Driven gear at the lower end of a robot's hollow neck spindle. Heights are from the face of the circlip that carries it.

- Spindle: acetal, 14.99 mm across, with a flat 6.6 mm from its axis along the gear's whole length.
- Above, at 8.5 mm: a ball bearing whose inner ring is 17.9 mm outside. The gear must keep the ring from moving down, and touch nothing that stands still.
- Driving gear: 30 teeth, module 0.8, 20°, 6 mm wide from height 0, on 24 mm centres, ratio 1:1, its teeth 0.05 mm thin. Play in the mesh: 0.1 mm at the pitch circle.
- No play on the spindle.
- 0.18 N m both ways, dry running, 50 a year.

The teeth follow from the mate: 30 of module 0.8, 6 mm wide, each thinned by 0.05 mm. Acetal is right for 15 N of tooth force without grease.

The stack needs 8.5 mm between circlip and bearing, so a hub 2.5 mm high stands on the 6 mm gear. It is 17.5 mm across, just inside the inner ring's 17.9, and so clears the shields and the outer ring.

A loose flat would add its own play to the head. The bore is therefore 0.05 mm smaller than the spindle, its flat 0.025 mm closer in, and the gear is pressed on. Where flat and round meet, two 1.5 mm radius reliefs take out the sharp corners, which would otherwise jam and start cracks. A 0.4 mm lead-in at the hub's end starts the press. The bore is milled first, and the teeth are hobbed on it.

The part in FreeCAD (millimetres):

```python
"""Neck gear. Its bore has a flat, toward +x, for the spindle's."""

import math
import FreeCAD as App
import Part
from FreeCAD import Vector

LEAD_IN = 0.4
MODULE, TEETH, GEAR_W, BACKLASH = 0.8, 30, 6, 0.05  # both gears; together they leave the head 0.5 degrees of play
GEAR_HUB_D = 17.5
GEAR_HUB_H = 2.5
GEAR_CENTRES, GEAR_D = MODULE * TEETH, MODULE * (TEETH + 2)
SPINDLE_D = 14.99
SPINDLE_FLAT = 6.6
GEAR_PRESS, GEAR_CORNER = 0.05, 1.5  # the neck gear is pressed on, so that its flat has no play; its bore's corners are relieved
GEAR_BORE, GEAR_FLAT = SPINDLE_D - GEAR_PRESS, SPINDLE_FLAT - GEAR_PRESS / 2
GEAR_RELIEFS = [
    Vector(GEAR_FLAT, side * math.sqrt(GEAR_BORE ** 2 / 4 - GEAR_FLAT ** 2), 0)
    - App.Rotation(Vector(0, 0, 1), side * math.degrees(math.acos(2 * GEAR_FLAT / GEAR_BORE)) / 2).multVec(Vector(GEAR_CORNER - 0.1, 0, 0))
    for side in (1, -1)
]


def gear_outline():
    """Involute teeth, 20 degrees, the first on +x."""
    pitch, angle = GEAR_CENTRES / 2, math.radians(20)
    base, root, involute = pitch * math.cos(angle), pitch - 1.25 * MODULE, lambda a: math.tan(a) - a
    half = lambda r: (math.pi * MODULE / 2 - BACKLASH) / (2 * pitch) + involute(angle) - involute(math.acos(min(base / r, 1)))
    radii = [root, *(base + (GEAR_D / 2 - base) * k / 3 for k in range(4))]
    at = lambda r, a: Vector(r * math.cos(a), r * math.sin(a), 0)
    edges = []
    for middle in (math.tau * k / TEETH for k in range(TEETH)):
        rise, fall = ([at(r, middle + side * half(r)) for r in radii] for side in (-1, 1))
        fall.reverse()
        for points in (rise, fall):
            flank = Part.BSplineCurve()
            flank.interpolate(points)
            edges.append(flank.toShape())
            if points is rise:
                edges.append(Part.LineSegment(rise[-1], fall[0]).toShape())
        edges.append(Part.LineSegment(fall[-1], at(root, middle + math.tau / TEETH - half(root))).toShape())
    return Part.Face(Part.Wire(edges))


height = GEAR_W + GEAR_HUB_H
gear = gear_outline().extrude(Vector(0, 0, GEAR_W))
gear = gear.fuse(Part.makeCylinder(GEAR_HUB_D / 2, GEAR_HUB_H, Vector(0, 0, GEAR_W))).removeSplitter()

bore = Part.makeCylinder(GEAR_BORE / 2, height)
bore = bore.common(Part.makeBox(GEAR_D, GEAR_D, height, Vector(GEAR_FLAT - GEAR_D, -GEAR_D / 2, 0)))
# the reliefs are turned to keep their seams inside the bore
reliefs = [Part.makeCylinder(GEAR_CORNER, height, p).rotated(p, Vector(0, 0, 1), 180) for p in GEAR_RELIEFS]
gear = gear.cut(bore.multiFuse(reliefs).removeSplitter())

lead_in = GEAR_BORE / 2 + LEAD_IN
gear = gear.cut(Part.makeCone(0, lead_in, lead_in, Vector(0, 0, height - lead_in)))

result = gear.removeSplitter()
Part.show(result)
```
